- Short link that carries the fulcrum of a jack's pump socket. It rocks about 12° on a post, so that the plunger can run straight.
- Datum: the fulcrum pin's axis with the socket at the top of its stroke; x towards the lever, y up, square to the lever.
- Fulcrum pin: 8 mm, through the socket's cheeks, which are 14 mm apart inside. The link works between them.
- Foot pin: 8 mm, at (−15.3, −13.7), through an iron post 7.5 mm thick that is rounded to 7.5 mm about the pin.
- Pull between the pins: up to 4.75 kN on every downstroke.
- The link must also stop the upstroke: the front edge of the socket's roof arrives at x = 8, y = 12 to 16.
- The socket turns 48° on the link in all.
- 100,000 a year.

Two legs astride the post keep the pull central, and something must join them where the socket's roof arrives. One folded strip does both: an inverted U whose bridge is the stop.

The strip is S355, 2.5 mm thick, and 13.5 mm wide over the legs. That leaves 0.25 mm to each cheek outside and 0.5 mm to each side of the post inside. The holes are 8.2 mm and 20.5 mm apart. About 3.3 mm of metal remains on each side of the fulcrum holes, 33 mm² over both legs, so the pull makes about 140 MPa.

The bridge rises to y = 17 and is 8.8 mm wide. Its face towards the lever is at x = 7.8, where the roof's edge meets it. It is bent to a full half round, the gentlest fold that fits the width.

Blanking, folding and piercing make the part; paint finishes it. The legs lean away from the bridge, because the foot pin lies off to one side when the stop is reached.

The model, in CadQuery:

```python
"""Pump link. The origin is the fulcrum, midway between the legs; here x points away from the lever, and z is up."""

from math import acos, cos, degrees, radians, sin
import cadquery as cq

SIDES = (-1, 1)
PLAY = 0.2
PUMP_X = 23.5
PUMP_PIN = 8.2
FULCRUM = cq.Vector(54.5, 0, 53.5)
FOOT = cq.Vector(-1, -20.5)  # the pump link's lower pin, from the fulcrum
PIN_RISE, PIN_LOW, PIN_HIGH = 7, -3, 16  # the plunger's pin over the fulcrum
PUMP_ARM = FULCRUM.x - PUMP_X
SOCKET_TILT = 23
ROOF_END = -8


def turned(place, angle):
    """A place (x, y) turned about the fulcrum."""
    c, s = cos(radians(angle)), sin(radians(angle))
    return cq.Vector(c * place.x - s * place.y, s * place.x + c * place.y)


SOCKET_HOLES = [cq.Vector(), turned(cq.Vector(-PUMP_ARM, PIN_RISE), SOCKET_TILT)]


def knee(rise):
    """The angle between pump link and socket at a rise of the plunger's pin."""
    link, arm, span = FOOT.Length, SOCKET_HOLES[1].Length, (cq.Vector(-PUMP_ARM, rise) - FOOT).Length
    return degrees(acos((link**2 + arm**2 - span**2) / (2 * link * arm)))


PUMP_RANGE = [knee(rise) - knee(PIN_RISE) for rise in (PIN_LOW, PIN_HIGH)]
ROCKER_W, ROCKER_T, ROCKER_R, ROCKER_LEAN = 13.5, 2.5, 7.5, SOCKET_TILT + PUMP_RANGE[1]
KNOB_BACK, KNOB_FRONT, KNOB_TOP = ROOF_END + PLAY, 1, 17
HEEL = [turned(FOOT + cq.Vector(side * ROCKER_R, -ROCKER_R), ROCKER_LEAN) for side in SIDES]
ROCKER_EDGE = [
    (KNOB_BACK, KNOB_TOP + 1, 0),
    (KNOB_BACK, -3, 8),
    *[(c.x, c.y, 7) for c in HEEL],
    (KNOB_FRONT, 9, 5),
    (KNOB_FRONT, KNOB_TOP + 1, 0),
]


def outline(corners, depth):
    """A block through corners (x, z, radius), depth to either side."""
    block = cq.Workplane("XZ").polyline([c[:2] for c in corners]).close().extrude(depth, both=True)
    for x, z, r in corners:
        if r:
            block = block.edges(cq.selectors.NearestToPointSelector((x, 0, z))).fillet(r)
    return block


def rocker_form(t):
    """The room inside the pump link's inner (t = 0) or outer skin."""
    return (
        cq.Workplane("YZ")
        .center(0, KNOB_TOP - 50)
        .slot2D(100 - 2 * (ROCKER_T - t), ROCKER_W - 2 * (ROCKER_T - t), 90)
        .extrude(30, both=True)
    )


foot = turned(FOOT, ROCKER_LEAN)
ROCKER_HOLES = [(0, 0), (foot.x, foot.y)]

pins = cq.Workplane("XZ").pushPoints(ROCKER_HOLES).circle(PUMP_PIN / 2).extrude(ROCKER_W, both=True)

result = (
    rocker_form(ROCKER_T)
    .cut(rocker_form(0))
    .intersect(outline(ROCKER_EDGE, ROCKER_W))
    .cut(pins)
)
```
